- Job: holds the rear bearing of a sealed underwater motor, in the mouth of the closed can that separates motor and propeller.
- Datum: the can's open end is z = 0; the motor lies towards +z.
- Can: 26 mm bore. Its end face is flat from 27 to 50 across. A magnet ring on the shaft, 25 across, turns in it up to z = -30 and must not touch.
- Bearing: 8 × 16 × 5, with its motor-side face at z = 3. It also locates the shaft lengthwise, as the front bearing floats.
- The shaft is 8 mm on the can's side of the bearing.
- Windings begin at z = 8, outside a radius of 17; the rotor begins at z = 14.
- Load: a rotating mass of about 0.3 kg, knocked at 5 g, so 15 N. Speed 2,700 rpm.
- Dry air. 60 a year.

Fifteen newtons is little; what matters is running true. The magnet has only 0.5 mm of air round it, so the bearing must be centred on the can's own bore.

I turn the plate from 6061 bar. A spigot of 25.96 mm, 8 long, enters the 26 bore with 0.02 a side, which is room for retaining compound. Then the plate is held by that spigot in a collet while the bearing seat is bored, so both share one axis.

A flange 36 across and 3 thick stops on the can's end face and sets the depth. It also keeps the plate square, and must be held against that face until the compound has set: in its play the spigot alone could lean by 0.3°, more than a ball bearing takes. It ends flush with the bearing, 5 mm short of the windings.

The seat is 15.99, a light press for the outer ring. Behind it the hole narrows to 13.5. That leaves a ledge of about 1.25 mm for the shaft's push towards the can, and clears shaft and inner ring.

The part in CadQuery (millimetres):

```python
"""Bearing plate. The can's open end, the brief's z = 0, lies at z = 90 here; the motor is towards +z."""

import cadquery as cq

TIGHT = 0.01  # an N7 seat for a small bearing's outer ring
REAR_BEARING_Z = 88
CAN_END = 90
CAN_BORE = 26
BEARING_PLATE = [(13.5, CAN_END - 8, 0.3), (CAN_BORE - 0.04, CAN_END - 8, 0.6), (CAN_BORE - 0.04, CAN_END), (36, CAN_END, 0.3), (36, REAR_BEARING_Z + 5, 0.3), (16 - TIGHT, REAR_BEARING_Z + 5, 0.4), (16 - TIGHT, REAR_BEARING_Z), (13.5, REAR_BEARING_Z)]


def half_section(profile):
    """(radius, z) of a turned profile, with its chamfers."""
    points, out = [cq.Vector(p[0] / 2, p[1]) for p in profile], []
    for k, p in enumerate(points):
        size = profile[k][2] if len(profile[k]) > 2 else 0
        out += [p + (q - p).normalized() * size for q in (points[k - 1], points[(k + 1) % len(points)])] if size else [p]
    return [(p.x, p.y) for p in out]


result = (
    cq.Workplane("XZ")
    .polyline(half_section(BEARING_PLATE))
    .close()
    .revolve(360, (0, 0, 0), (0, 1, 0))
)
```
